Design the load deck of a warehouse carrier: 200 kg, indoors, 300 a year. The whole vehicle is short of mass allowance.

Datum is the middle, x rearward, y to the right. The deck drops into a shell opening of 796 x 536 mm with 58 mm corner radii, whose rim stands 6 mm above the seats. Nothing may stand above the rim.

M4 threads wait at (±388, ±103), (±375.4, ±245.4), (±180, ±260) and (0, ±260). Steel bars 25 mm wide cross underneath at x = -220, -131, 220 and 326. They have M8 threads at y = ±150 under x = -131 and 326, and at y = ±170 under x = ±220. Customers' frames bolt to these. When unused, the first four hold flat-headed screws that also clamp the deck. The others hold button heads, 14 mm across and 4.4 mm high, seated on the bars.

A 107 x 114 mm lid, centred at (0, 133), covers a socket tray that hangs on four M4 studs at ±63, ±36 from there.

The rim allows 6 mm, and I use all of it: a countersink for M8 is 4.5 mm deep and leaves 1.5 mm of land. In 5052 aluminium the plate weighs about 6.6 kg, against 19 kg in steel. It is laser-cut, then drilled and countersunk in a jig.

The longest clear span between bars is 326 mm. An even 200 kg gives 0.0046 MPa, so the stress there is about 10 MPa away from the lid's opening.

The outline leaves a 0.75 mm seam all round, enough for coating and a welded shell. The fourteen edge holes and the four at y = ±150 are countersunk, so those heads lie flush. At y = ±170 I cut plain 15 mm holes instead. The button heads sit inside them on the bars, below the surface.

The lid's opening is 108 x 115 mm. Beside it, four 4 mm holes take flush press-in studs for the tray, so no screw heads show there.

The part in build123d (millimetres):

```python
"""Deck."""

import math
from build123d import *

LENGTH = 880
WIDTH = 560
BUMPER_OUT, STOP_OUT = 40, 10
END_X, SIDE_Y = LENGTH / 2 - BUMPER_OUT, WIDTH / 2 - STOP_OUT
LEFT, RIGHT = SIDES = (-1, 1)
CLEAR = {3: 3.4, 4: 4.5, 5: 5.5, 6: 6.6, 8: 9}  # clearance holes to ISO 273
SINK = {3: 6.8, 4: 9, 5: 11.2, 6: 13.5, 8: 18}  # countersinks for ISO 10642
WIDE_SEAM = 0.75
SKIN_T = 2
CORNER_R = 60
CORNER_X, CORNER_Y = END_X - CORNER_R, SIDE_Y - CORNER_R
DECK_T = 6
CORNER_SCREW = 50 * math.cos(math.radians(45))
END_SCREWS = [(x, s * y) for x, y in ((388, 103), (CORNER_X + CORNER_SCREW, CORNER_Y + CORNER_SCREW)) for s in SIDES]
SIDE_SCREWS = [(x, 260) for x in (-180, 0, 180)]
DECK_SCREWS = [(s * x, s * y) for s in SIDES for x, y in END_SCREWS + SIDE_SCREWS]
LARGE_X, LARGE_Y, SMALL_X, SMALL_Y, SMALL_HOLE = (-131, 326), 150, (-220, 220), 170, 15
LARGE_POINTS = [(x, s * LARGE_Y) for x in LARGE_X for s in SIDES]
SMALL_POINTS = [(x, s * SMALL_Y) for x in SMALL_X for s in SIDES]
PORT_Y, PORT_L, PORT_W = 133, 108, 115
WELL_STUDS = [(u * 63, v * 36) for u in SIDES for v in SIDES]


def plan(inset):
    """The body's outline seen from above, so far inside the skin's outer face."""
    with BuildSketch() as outline:
        RectangleRounded(2 * (END_X - inset), 2 * (SIDE_Y - inset), CORNER_R - inset)
    return outline.sketch


with BuildPart() as deck:
    with BuildSketch():
        add(plan(SKIN_T + WIDE_SEAM))
        with Locations((0, PORT_Y)):
            RectangleRounded(PORT_L, PORT_W, 2, mode=Mode.SUBTRACT)
        with Locations(*SMALL_POINTS):
            Circle(SMALL_HOLE / 2, mode=Mode.SUBTRACT)
        with Locations(*[(u, PORT_Y + v) for u, v in WELL_STUDS]):
            Circle(4 / 2, mode=Mode.SUBTRACT)  # flush clinch studs
    extrude(amount=-DECK_T)
    with Locations(*DECK_SCREWS):
        CounterSinkHole(CLEAR[4] / 2, SINK[4] / 2, counter_sink_angle=90)
    with Locations(*LARGE_POINTS):
        CounterSinkHole(CLEAR[8] / 2, SINK[8] / 2, counter_sink_angle=90)

result = deck.part
```
